We need the beam that carries the lower edge of the cow-side wall in a milking stall. Measure x from the rear post's middle and z from the floor. It is welded between two 80 mm square posts at x 0 and 2,680, so 2,600 mm is clear between them. The wall's 2 mm sheets lie on its cow-side face and are held by M6 screws at z 930, at x 100, 680, 1,250, 1,350, 1,860 and 2,580. The screws go in from the cow's side. A 60 mm square post comes up under the beam to z 900 at x 2,180. Two 40 mm square stays, cut to suit, stand on it at x 110 and 1,230. A threaded earth boss is welded to its back at x 2,450. A cow may lean on it with 1,500 N anywhere. Dung, hosing and wash chemicals reach it. 300 a year.

The beam mostly works in sideways bending between the posts, in a place that is hosed daily. A 304 hollow section, 60 x 60 x 2 mm, suits that: it is closed, welds to the posts and needs no coating. It is sawn to 2,600 mm.

Ignoring the help of the post below and the stays, 1,500 N at mid-span gives 1,500 x 2.6 / 4 = 975 N m. At a screw hole the section modulus is about 7,550 mm³, so the stress is about 130 MPa, below 304's yield of some 210 MPa.

Nobody can hold a nut inside a closed tube, and a 2 mm wall takes only two turns of M6. So six 9 mm holes are drilled through the cow-side wall only, for blind rivet nuts. A jig sets them, because the wall sheets are cut separately.

CAD program (CadQuery, mm):

```python
"""Low beam.

x runs from the rear post's middle; y and z start at the tube's middle, which lies 930 above the floor. The cow's side is -y.
"""

import cadquery as cq

NUT_HOLE = {5: 7, 6: 9, 8: 11}
STALL_L = 2680
POST = 80
BEAM_L = STALL_L - POST
LOW_BEAM = (60, 60, 2)
WALL_SCREW_X = (100, 680, 1250, 1350, 1860, 2580)


def rounded_bar(w, h, r):
    return (
        cq.Workplane("YZ", origin=(POST / 2, 0, 0))
        .rect(w, h)
        .extrude(BEAM_L)
        .edges("|X")
        .fillet(r)
    )


def hollow_section(w, h, wall):
    return rounded_bar(w, h, 2 * wall).cut(
        rounded_bar(w - 2 * wall, h - 2 * wall, wall)
    )


screw_holes = (
    cq.Workplane("XZ", origin=(0, -LOW_BEAM[0] / 2, 0))
    .pushPoints([(x, 0) for x in WALL_SCREW_X])
    .circle(NUT_HOLE[6] / 2)
    .extrude(-LOW_BEAM[2])
)

result = hollow_section(*LOW_BEAM).cut(screw_holes)
```
